The mower's cutting deck hangs from levers; this one carries a front corner. 800 a year. Datum: the pivot axis.

- Pivot and deck pin: 12 mm pins in flanged bushes, 16 mm outside with a 6 mm shank. The deck pin is 255 mm behind and 10 mm above the pivot.
- Cross bar that turns the lever: 22 mm round tube, 16 mm ahead, 106 mm above.
- Tie rod: 8 mm pin, 10 mm ahead, 58 mm above.

The lever swings from 25.3° down to 4.5° up. We want the same arm profile at the rear pivots, where a fixed 96 mm round motor lies in the lever's plane, 163 mm behind and 31 mm above the pivot. Keep clear of it throughout. When the deck is backed into a stump, the bar may put 113 N m through the lever. Mud and grass all round.

A straight arm from pivot to deck pin would run through the motor. The arm therefore drops to a knee 186 mm behind and 64 mm below the pivot, then rises to the pin. At the top of the swing it passes about 6 mm under the motor.

The plate is 6 mm thick, the length of the bush's shank. The arm is 38 mm deep at the pivot and 32 mm at the knee, with 20 mm radii in the inside corners. Where it is about 35 mm deep, 113 N m gives 113,000 / 1,225 = 92 MPa. S355 leaves a factor of nearly four for side loads on a slope, which this sum leaves out.

It is laser-cut. The bar's hole is 22.2 mm, for welding. The bush bores and the 8.1 mm tie-rod hole are cut small and reamed after welding, so heat can't pull them out of line.

The part in CadQuery (millimetres):

```python
"""Inner lever."""

from math import acos, atan2, cos, degrees, dist, radians, sin
import cadquery as cq

HEAVY = 6  # levers and lugs
BAR_AT = (-16, 106)
TIE_AT = (-10, 58)
KNEE_AT, KNEE_R = (186, -64), 16  # the arms slope down from the pivot, and the rear ones pass under the motors
ARM_AT, ARM_R = (255, 10), 13  # their eyes swing about the pivot's level, so the deck moves only 20 forward and stays behind the bumper
BAR_D = 22
BUSH_D = 16
TIE_BORE = 8.1  # reamed for the 8 mm clevis pins


def polar(r, angle, centre=(0, 0)):
    return centre[0] + r * cos(radians(angle)), centre[1] + r * sin(radians(angle))


def tangents(circles):
    """For circles (u, v, r) listed anticlockwise: the bearing at which a band leaves each for the next."""
    pairs = zip(circles, circles[1:] + circles[:1])
    return [degrees(atan2(b[1] - a[1], b[0] - a[0]) - acos((a[2] - b[2]) / dist(a[:2], b[:2]))) for a, b in pairs]


def band(circles):
    """The closed line of a band round these circles."""
    leaves = tangents(circles)
    line = cq.Workplane("XY").moveTo(*polar(circles[0][2], leaves[-1], circles[0]))
    for k, (circle, following) in enumerate(zip(circles, circles[1:] + circles[:1])):
        middle = leaves[k - 1] + (leaves[k] - leaves[k - 1]) % 360 / 2
        line = line.threePointArc(polar(circle[2], middle, circle), polar(circle[2], leaves[k], circle))
        line = line.lineTo(*polar(following[2], leaves[k], following))
    return line.close()


def hull(*circles):
    return band(list(circles)).extrude(HEAVY)


def bell_crank(top, top_r):
    crank = (
        hull((0, 0, 19), (*top, top_r))
        .union(hull((0, 0, 19), (*KNEE_AT, KNEE_R)))
        .union(hull((*KNEE_AT, KNEE_R), (*ARM_AT, ARM_R)))
    )
    for corner in ((17, 14), (KNEE_AT[0] - 4, KNEE_AT[1] + 19)):
        nearest = cq.selectors.NearestToPointSelector((*corner, HEAVY / 2))
        crank = crank.edges("|Z").edges(nearest).fillet(20)
    return (
        crank.faces(">Z")
        .workplane(origin=(0, 0, 0))
        .pushPoints([(0, 0), ARM_AT])
        .hole(BUSH_D)
        .pushPoints([TIE_AT])
        .hole(TIE_BORE)
    )


lever = bell_crank(BAR_AT, 17).pushPoints([BAR_AT]).hole(BAR_D + 0.2)

result = lever
```
